- The drain and suction port in the floor of a drone's spray tank.
- Datum: the floor's outer face, measured downward.
- The tank is HDPE with a 3 mm wall and a 28 mm hole.
- A hand-tightened cap with an M30 × 2 internal thread closes the port. It is 38 mm across, and its rim ends 7 mm below the datum.
- The cap presses a flat gasket, 27.5 × 20 × 2 mm, against the port's end, 20 mm below the datum.
- A filter basket 19 mm across stands on the cap and reaches up through the port.
- The joint to the tank must stay tight for life in crop chemicals, without a seal of its own.
- Pressure is only the liquid's own head, about 170 mm.
- Quantity: 300 a year.

A joint that stays tight without a seal means welding, and HDPE welds only to its own kind. So the port is HDPE too. It is round throughout, so it is turned from bar and spin welded into the floor.

A 28 mm spigot, 3 mm long, fills the hole. A flange 38 mm across and 6 mm thick lands on the floor round it, and leaves 1 mm to the cap's rim.

The bore is 22 mm, which gives the filter 1.5 mm all round. The M30 × 2 thread runs from 9 to 20 mm below the floor. Above it a relief 3 mm wide and 27 mm across lets the threading tool run out, and still leaves 2.5 mm of wall.

The end is cut square for the gasket. After the thread's 1 mm chamfer the face runs from 22 to 28 mm, so the gasket bears on a ring 2.75 mm wide.

CAD program (CadQuery, mm):

```python
"""Outlet. z = 0 on the floor's outer face; z points down, out of the tank."""

import cadquery as cq

LEAD_IN = 0.5
TANK_WALL = 3
OUTLET_D = 38
OUTLET_HOLE = 28
OUTLET_BORE = 22
OUTLET_THREAD, OUTLET_PITCH, OUTLET_NECK_L, OUTLET_FLANGE_H, OUTLET_RELIEF = 30, 2, 20, 6, (27, 3)  # M30 x 2

neck = cq.Workplane("XY").circle(OUTLET_THREAD / 2).extrude(OUTLET_NECK_L).edges(">Z").chamfer(OUTLET_PITCH / 2)
flange = cq.Workplane("XY").circle(OUTLET_D / 2).extrude(OUTLET_FLANGE_H)
relief = (  # the thread's relief
    cq.Workplane("XY", origin=(0, 0, OUTLET_FLANGE_H))
    .circle(OUTLET_THREAD / 2)
    .circle(OUTLET_RELIEF[0] / 2)
    .extrude(OUTLET_RELIEF[1])
)
spigot = cq.Workplane("XY").circle(OUTLET_HOLE / 2).extrude(-TANK_WALL).edges("<Z").chamfer(LEAD_IN)

outlet = (
    neck.union(flange)
    .cut(relief)
    .union(spigot)
    .faces(">Z")
    .workplane(origin=(0, 0, 0))
    .hole(OUTLET_BORE)
)

result = outlet
```
